- One washer is to serve six shaft ends on a machine, and keep a keyed hub from sliding off each.
- Hub bores are 24, 25 and 30 mm. The keyway of the largest reaches 18.3 mm from the axis.
- The smallest hub face is 45 mm in outside diameter.
- Each shaft ends 1 to 2 mm inside its hub's face, so the washer bears on the hub only.
- An M10 x 25 flange bolt, with a 22.3 mm flange, goes into the shaft and pulls with up to 26 kN. It needs at least 14 mm of thread.
- Vibration, damp and spray mist.
- 1,200 a year.

The washer bridges an open bore, so it bends like a dished plate, and an ordinary thin one would cup. With 26 kN moved about 9.6 mm outward from bolt flange to hub face, the mean bending stress in an 8 mm ring is near 240 MPa. At 5 mm it would be about 620 MPa, beyond C45's yield. Hence C45, 8 mm thick.

The outside is 42 mm. That covers the deepest keyway, 36.6 mm across, and stays within the 45 mm face. The hole is 11 mm, the normal clearance for M10. The bolt keeps 25 - 8 - 2 = 15 mm in the shaft at worst.

A flat ring is quickest by laser. Tumbling takes off the burr that would hold it away from the hub, and zinc plating protects it.

CAD program (CadQuery, mm):

```python
"""End washer."""

import cadquery as cq

END_WASHER_D = 42
END_WASHER_T = 8
CLEAR = {4: 4.5, 5: 5.5, 6: 6.6, 8: 9, 10: 11}  # clearance holes, ISO 273


def make_end_washer():
    return (
        cq.Workplane("XY")
        .circle(END_WASHER_D / 2)
        .circle(CLEAR[10] / 2)
        .extrude(END_WASHER_T)
    )


result = make_end_washer()
```
